Each arm of a six-rotor drone plugs into a fixed socket body, and 600 of these are needed a year. Distances run along the arm from the collar's middle, outward positive.

- Post: 42 mm bore from −103 to −83, with a 3 mm pin from above at −87.
- Arm: a 39.93 mm spigot enters as far as −28 and its flange stops at +2. It carries a 2 mm thick O-ring in a 36.6 mm groove at −7 to −4.4.
- Collar: M60 × 1.5 internal thread, −7 to +2.5.
- Keys: each arm has two 3 mm pins that reach 9 mm past the flange, in two of four places on a 24.5 mm radius, at 0, 25, 100 and 150° from the top, anticlockwise seen from the arm's outer end.
- Connector: 39.9 mm across, −44 to −28.5, clocked by a 2 mm pin on top at −41.
- Seal: a foam ring 8 mm wide, 41 mm inside and 66 mm outside when free, fills the gap between the socket body and the 64 mm mouth of the drone's skin at −17 to −9.
- Load: 116 N across the arm at +411. Outdoors, in rain.

Almost every interface is round and on one axis, so I turn the sleeve from thick 6061 tube in two set-ups and drill the pin holes in a jig.

The seat is 41.9 mm across, for adhesive in the post's 42 mm bore. A step to 43 mm stops it at the post's face, and the cross pin backs up the bond. The most heavily loaded section is the seat at the post's face: at −83 the moment is 116 × 494 = 57 N m on 1,801 mm³, or 32 MPa.

The 40 mm bore leaves 1.7 mm for the 2 mm O-ring, a 15% squeeze, and its flared mouth leads the ring in. The step down to 39 mm at −44 stops the connector.

The 60 mm head carries the thread outside and the key holes in its face. All four holes are drilled in every sleeve, 9.5 mm deep, so one part serves all six arms once the two unused holes are blanked.

The model, in build123d:

```python
"""Root sleeve. z runs outward along the arm from the collar's middle, and -x is the arm's top."""

import math
from build123d import *

RING = (-103, -83)  # where a post holds its sleeve, along the arm
RING_R = 26
SEAT_D = 42
SLEEVE_D, SEAL_LAND_D, SEAL_LAND_Z = 43, 46, (-17, -9)
SLEEVE_OUT = [(41, RING[0]), (SEAT_D - 0.1, RING[0] + 0.5), (SEAT_D - 0.1, RING[1]), (SLEEVE_D, RING[1]), (SLEEVE_D, SEAL_LAND_Z[0] - 3),
    *[(SEAL_LAND_D, z) for z in SEAL_LAND_Z], (58, SEAL_LAND_Z[1]), (60, -8), (60, 1), (58, 2)]
SLEEVE_IN = [(39, RING[0]), (39, -44), (40, -44), (40, 0.5), (41, 2)]
KEY_R = 24.5
KEY_DEPTH = 9.5
KEY_ANGLES = (0, 25, 100, 150)  # no two pairs lie equally far apart, so an arm can't go in turned
SOCKET_PIN_Z = -41
AFT = Rot(0, -90, 0)
UNDER = (Align.CENTER, Align.CENTER, Align.MAX)
PIN_HOLE = 3.1
SMALL_PIN_SEAT = 1.98


def polar(r, angle):
    return r * math.cos(math.radians(angle)), r * math.sin(math.radians(angle))


def turned(outside, inside=None):
    """A body of revolution about z."""
    inside = inside or [(0, outside[0][1]), (0, outside[-1][1])]
    with BuildPart() as body:
        with BuildSketch(Plane.XZ):
            Polygon(*[(d / 2, z) for d, z in outside + inside[::-1]], align=None)
        revolve(axis=Axis.Z)
    return body.part


SLEEVE_PIN = Pos(RING[1] - 4, 0, RING_R)  # clocks the sleeve in its post and backs up the bond
KEY_POINTS = [polar(KEY_R, 180 + angle) for angle in KEY_ANGLES]
SOCKET_PIN = Pos(-SLEEVE_D / 2, 0, SOCKET_PIN_Z) * AFT

with BuildPart() as sleeve:
    add(turned(SLEEVE_OUT, SLEEVE_IN))
    with Locations(*[(x, y, SLEEVE_OUT[-1][1]) for x, y in KEY_POINTS]):
        Cylinder(PIN_HOLE / 2, KEY_DEPTH, align=UNDER, mode=Mode.SUBTRACT)
    with Locations(SOCKET_PIN):
        Cylinder(SMALL_PIN_SEAT / 2, 10, mode=Mode.SUBTRACT)
    with Locations(AFT * SLEEVE_PIN):
        Cylinder(PIN_HOLE / 2, 10, align=UNDER, mode=Mode.SUBTRACT)

result = sleeve.part
```
